- Carries eight upright circuit boards and 56 contacts on a card, and takes their thrust.
- Datum: x = 0 at the card's edge, running back; y = 0 at the first column; z = 0 on the card.
- Contacts: columns every 1.80 mm, rows every 1.35 mm from x = 2.0. Strip 0.2; shoulders 1.52 wide, tops at z = 0.4; shank 1.04, barbs 1.18 at z = 0.75; fork tips at z = 3.84, spreading to 0.96.
- Boards: 0.40 ±0.04 thick, lower edge z = 2.7, rear edge x = 11.45 leaning back 0.5°, notch from x = -0.3 to 1.1.
- Posts: studs 0.8 by 1.8 at x = 11.35, y = 0 and 7.2.
- Cover: stands at z = 3.5, x = 0 to 1.2, and above z = 11.0 reaches back to x = 11.53; pegs at y = 0.9, 6.3, 11.7: hexagons 1.0 across corners and 1.2 long at z = 1.4 (front), round ones of 1.0 at z = 12.0 (through the rear, then heat staked).
- Next module: y = 13.56.
- Loads: 7.9 N a board, fore and aft; 840 N pressing, half through the cover's seat, half at z = 14.7 from a flat tool.
- 105 °C, V-0. 100,000 a year; two mould slides at most.

An L does both jobs: a floor for the contacts and a back wall for the boards' thrust. It is moulded in PPS-GF40, opening along the tails, so pockets, slots and grooves all draw one way. The two slides go to the front and rear peg holes.

Each contact sits in a 0.2 by 1.04 mm opening that its barbs bite into, under a pocket 1.06 mm wide that lets the prongs spread. A groove with sloped sides leads the forks in, and its roof takes the shoulders. Webs of 0.24 mm part neighbouring shoulders.

Board slots are 0.46 mm wide, which clears the thickest board by 0.02 mm. A rib behind the front rail reaches x = 1.18, so it crushes 0.08 mm and pushes the board against the wall. The post holes, 0.84 mm, clear the studs, and three small ribs grip them by 0.06 mm without loading the 0.25 mm walls to the rear flutes all round. The wall's top is at z = 14.7 for the tool.

The part in CadQuery (millimetres):

```python
"""Base. The datum (card's edge, first column, card's face) lies at x = 7.5, y = -5.4, z = 3.7 here. Wafers are the boards."""

from math import radians, tan

import cadquery as cq

WIDTH, LENGTH, HEIGHT = 16.08, 19.8, 18.4  # 0.12 is left to the next module of the row
MARGIN = 2.64  # from the near side to the first wafer
STEP_X, SEAT_Z = 7.5, 3.7  # the card's edge and face
DRAFT = 0.5  # on the long faces that the moulds slide along
PITCH, ROW_PITCH = 1.8, 1.35
COLUMNS = [MARGIN - WIDTH / 2 + PITCH * i for i in range(8)]
ROWS = [STEP_X + 2 + ROW_PITCH * i for i in range(7)]
POST_X = ROWS[-1] + 1.25
POST_YS = [COLUMNS[0], COLUMNS[4]]
EDGE_Z, BACK_X = 6.4, 18.95  # mounting edge and rear edge
RAIL_X = 8.5
SLOT = 0.46
PLAY = 0.1  # where two pieces are not to touch
RAIL_RIB = 0.18
RAIL_CRUSH = 0.08
SHELF_Z = 7.2  # the front wall stands on the base here
CORE_W, CORE_Y, SKIN = 0.5, -6.85, 1  # hollow in the wide margin of cover and base
PEG_YS = [y + PITCH / 2 for y in COLUMNS[::3]]
HEX_Z, HEX_L, HEX_HOLE = 5.1, 1.2, 0.92  # three hexagons, whose corners crush in round holes
STAKE_Z = 15.7
STAKE_HOLE = 1.1
PEG_HOLES = [(STEP_X, HEX_Z, HEX_HOLE, HEX_L + PLAY), (BACK_X, STAKE_Z, STAKE_HOLE, LENGTH - BACK_X)]  # x, z, d, depth
FLOOR_X, FLOOR_Z = 8.9, 7.7
LOW_WALL = (ROWS[1], ROWS[-1])  # between these rows the thin far wall fills only to the shelf's height
LEDGE_X, LEDGE_Z = 18.9, 14.55
RIB_X = 18.5  # ribs between the upright slots
POCKET_L, POCKET_W = 0.45, 1.06  # room for a fork; its ends stop a prong that is pushed too far
OPENING_TOP = 0.95  # of the opening that a shank fills
GROOVE_W, GROOVE_D = 0.65, 0.4  # under each row: it leads the forks in, and the shoulders bear on its roof
WEB = 0.24  # insulates each shoulder from the next
FLARE = 0.4  # lead-in of a floor slot
FLUTE_W, FLUTE_D, FLUTE_H, FLUTE_ANGLE = 1.1, 0.6, 1, 70  # hollows under the rear edge
STRIP_T = 0.2
FORK_W = 1.04
STUD_D = 0.8
STUD_L = 1.8
STUD_HOLE, STUD_RIB, STUD_GRIP = 0.84, 0.1, 0.06  # the hole clears the stud, and three narrow crush ribs in it grip


def lean(length):
    """How far a drafted face falls back over this length."""
    return length * tan(radians(DRAFT))


def level(z):
    """Horizontal workplane at this height."""
    return cq.Workplane("XY", origin=(0, 0, z))


def drafted_block(length, width, height):
    """Block that widens upwards by the draft, with sharp corners."""
    return (
        cq.Workplane("XY")
        .rect(length, width)
        .workplane(offset=height)
        .rect(length + 2 * lean(height), width + 2 * lean(height))
        .loft(ruled=True)
    )


grid = [(x, y) for y in COLUMNS for x in ROWS]

# Floor and back wall; the wall stands as high as the cover's roof, so that the press tool bears on both
base = (
    cq.Workplane("XZ")
    .polyline([
        (STEP_X, SEAT_Z), (LENGTH, SEAT_Z), (LENGTH, HEIGHT), (BACK_X + lean(HEIGHT - EDGE_Z), HEIGHT),
        (BACK_X + lean(LEDGE_Z - EDGE_Z), LEDGE_Z), (RIB_X + lean(LEDGE_Z - FLOOR_Z), LEDGE_Z), (RIB_X, FLOOR_Z),
        (FLOOR_X, FLOOR_Z), (FLOOR_X, SHELF_Z), (STEP_X, SHELF_Z)])
    .close()
    .extrude(WIDTH / 2, both=True)
)
top_y = WIDTH / 2 - lean(HEIGHT - SEAT_Z)
drafted_sides = (
    cq.Workplane("YZ")
    .polyline([(-WIDTH / 2, SEAT_Z), (WIDTH / 2, SEAT_Z), (top_y, HEIGHT), (-top_y, HEIGHT)])
    .close()
    .extrude(LENGTH)
)
base = base.intersect(drafted_sides)

# The side window reaches further back than the ribs
window = drafted_block(PITCH, WIDTH, LEDGE_Z - FLOOR_Z).translate(
    (LEDGE_X - lean(LEDGE_Z - FLOOR_Z) - PITCH / 2, COLUMNS[0] - WIDTH / 2, FLOOR_Z))
window_back = drafted_block(PITCH, POCKET_W / 2, LEDGE_Z - FLOOR_Z).translate(
    (BACK_X + lean(FLOOR_Z - EDGE_Z) - PITCH / 2, COLUMNS[0] - POCKET_W / 4, FLOOR_Z))
base = base.cut(window).cut(window_back)

# Wafer slots in floor and back wall, behind the rail
slot = drafted_block(BACK_X - RAIL_X, SLOT, LEDGE_Z - EDGE_Z)
base = base.cut(level(EDGE_Z).pushPoints([((RAIL_X + BACK_X) / 2, y) for y in COLUMNS]).eachpoint(slot.val()))

# The slots flare above the forks, to lead the wafers in
flares = (
    cq.Workplane("YZ", origin=(STEP_X, 0, 0))
    .pushPoints([(y, FLOOR_Z) for y in COLUMNS])
    .polygon(4, 2 * FLARE)
    .extrude(RIB_X - STEP_X)
)
base = base.cut(flares)

# Low part of the far wall
low_part = cq.Workplane("XY", origin=(LOW_WALL[0], COLUMNS[-1], SHELF_Z)).box(
    LOW_WALL[1] - LOW_WALL[0], PITCH, FLOOR_Z - SHELF_Z, centered=False)
base = base.cut(low_part)

# Crush ribs behind the rail, with a sloped top
rail_rib = (
    cq.Workplane("XZ")
    .polyline([
        (0, EDGE_Z), (RAIL_RIB, EDGE_Z), (RAIL_RIB, SHELF_Z - 2 * RAIL_RIB),
        (RAIL_RIB - 2 * RAIL_CRUSH, SHELF_Z), (0, SHELF_Z)])
    .close()
    .revolve(360, (0, 0, 0), (0, 1, 0))
)
base = base.union(cq.Workplane("XY").pushPoints([(RAIL_X, y) for y in COLUMNS]).eachpoint(rail_rib.val()))

# Fork pockets, under them the openings that the barbs bite into, and under those the grooves with their webs
pocket = drafted_block(POCKET_L, POCKET_W, FLOOR_Z - SEAT_Z)
base = base.cut(level(SEAT_Z + OPENING_TOP).pushPoints(grid).eachpoint(pocket.val()))
openings = level(SEAT_Z).pushPoints(grid).rect(STRIP_T, FORK_W).extrude(OPENING_TOP)
base = base.cut(openings)
groove = (
    cq.Workplane("XZ", origin=(0, COLUMNS[0] - PITCH / 2, SEAT_Z))
    .polyline([(-GROOVE_W / 2, 0), (GROOVE_W / 2, 0), (STRIP_T / 2, GROOVE_D), (-STRIP_T / 2, GROOVE_D)])
    .close()
    .extrude(-WIDTH)
)
base = base.cut(cq.Workplane("XY").pushPoints([(x, 0) for x in ROWS]).eachpoint(groove.val()))
webs = (
    level(SEAT_Z)
    .pushPoints([(x, y - PITCH / 2) for x, y in grid])
    .rect(GROOVE_W, WEB)
    .extrude(GROOVE_D)
)
base = base.union(webs)

# Post holes with their crush ribs
stud_ribs = (
    cq.Workplane("XY")
    .polarArray(STUD_HOLE / 2, 0, 360, 3)
    .rect(STUD_HOLE / 2, STUD_RIB)
    .extrude(STUD_L)
)
post_hole = (
    cq.Workplane("XY")
    .circle(STUD_HOLE / 2)
    .extrude(STUD_L)
    .cut(stud_ribs)
    .union(cq.Workplane("XY").circle((STUD_D - STUD_GRIP) / 2).extrude(STUD_L))
)
for y in POST_YS:
    base = base.cut(post_hole.translate((POST_X, y, SEAT_Z)))

# Flutes, between the columns
flute_end = FLUTE_W / 2 - FLUTE_D / tan(radians(FLUTE_ANGLE))
flute = (
    level(SEAT_Z)
    .polyline([
        (LENGTH, -FLUTE_W / 2), (LENGTH, FLUTE_W / 2),
        (LENGTH - FLUTE_D, flute_end), (LENGTH - FLUTE_D, -flute_end)])
    .close()
    .extrude(FLUTE_H)
)
base = base.cut(cq.Workplane("XY").pushPoints([(0, y - PITCH / 2) for y in COLUMNS]).eachpoint(flute.val()))

# Hollow under the wide margin
hollow = (
    level(SEAT_Z)
    .center((STEP_X + SKIN + RIB_X) / 2, CORE_Y)
    .rect(RIB_X - STEP_X - SKIN, CORE_W)
    .extrude(SHELF_Z - SEAT_Z - SKIN, taper=DRAFT)
)
base = base.cut(hollow)

# Peg holes
for x, z, d, depth in PEG_HOLES:
    pegs = (
        cq.Workplane("YZ", origin=(x, 0, 0))
        .pushPoints([(y, z) for y in PEG_YS])
        .circle(d / 2)
        .extrude(depth)
    )
    base = base.cut(pegs)

result = base
```
